A drone's motor pod sits on the end of a carbon tube. The pod has the upper half of the tube's seat; design the lower half.
- Datum: the tube's axis, with x = 0 at the motor's axis and the tube on the negative side; z up, mm.
- Tube: 30 outside, 26 bore, ending at x −51. Its thin wall must not be crushed, however hard the screws are turned.
- The pod's half begins at x −95. Its ears are 4 thick above the axis and take M3 × 10 cap screws from above, at x −84 and −66, y ±20.5.
- The pod's round body, radius 42 about the motor's axis, must stay clear.
- The motor lifts with 65 N at x = 0. Prying on the tube's end turns this into about 190 N on the lower half.
- Outdoors, in rain; 400 a year.

With 190 N pressing near the tube's end, this half needs real threads and a true seat, so it is milled from 6061-T6 and anodised.

The seat holds the tube over 44 mm, from x −95 to −51, where its rounded end stops the tube. The shell round it is 2 mm thick, with a rounded nose that ends 0.5 mm short of the pod's body.

Four ears carry the screws. They are 6.4 mm thick, and a 10 mm screw that has passed the pod's 4 mm finds about 6 mm of thread, two diameters.

The ears' faces stop 0.1 mm below the tube's axis. With the same on the pod, the gap is 0.2 mm: the screws first grip the tube, then the ears meet, and more torque goes into metal and not into the carbon. Seat, split face and threads are cut in one setting, the back in a second.

The part in CadQuery (millimetres):

```python
"""Pod clamp."""

import cadquery as cq

SIDES = (1, -1)
TUBE_D = 30
TUBE_END = -51
SLEEVE_R, SLEEVE_X, SEAT_R, SPLIT = 17, -95, 3, 0.1  # the ears meet before they can yield
EARS = [(x, s * 20.5) for x in (-84, -66) for s in SIDES]
EAR_R = 4.5
EAR_BLEND = 3.2
EAR_LOW = -6.5
CLAMP_END = -42.5
CLAMP_NOSE = 8


def eared_plan(end, z, height):
    """The tube clamp from above, with two ears a side."""
    return (
        cq.Workplane("XY", origin=(0, 0, z))
        .moveTo((SLEEVE_X + end) / 2, 0)
        .rect(end - SLEEVE_X, 2 * SLEEVE_R)
        .extrude(height)
        .pushPoints([(x, 0) for x, y in EARS if y > 0])
        .slot2D(2 * (abs(EARS[0][1]) + EAR_R), 2 * EAR_R, 90)
        .extrude(height)
        .edges("|Z")
        .filter(
            lambda e: abs(abs(e.Center().y) - SLEEVE_R) < 0.01
            and SLEEVE_X + 1 < e.Center().x < end - 1
        )
        .fillet(EAR_BLEND)
    )


tube_seat = (
    cq.Workplane("YZ", origin=(SLEEVE_X - 1, 0, 0))
    .circle(TUBE_D / 2)
    .extrude(TUBE_END + SEAT_R - SLEEVE_X + 1)
    .faces(">X")
    .edges()
    .fillet(SEAT_R)
)

ear_holes = (
    cq.Workplane("XY")
    .pushPoints(EARS)
    .circle(1.5)
    .extrude(-SLEEVE_R)
)

clamp = (
    cq.Workplane("YZ", origin=(SLEEVE_X, 0, 0))
    .circle(SLEEVE_R)
    .extrude(CLAMP_END - SLEEVE_X)
    .faces(">X")
    .edges()
    .fillet(CLAMP_NOSE)
    .copyWorkplane(cq.Workplane("XY", origin=(0, 0, EAR_LOW)))
    .split(keepBottom=True)
    .union(eared_plan(CLAMP_END, EAR_LOW, -SPLIT - EAR_LOW))
    .cut(tube_seat)
    .cut(ear_holes)
)

result = clamp
```
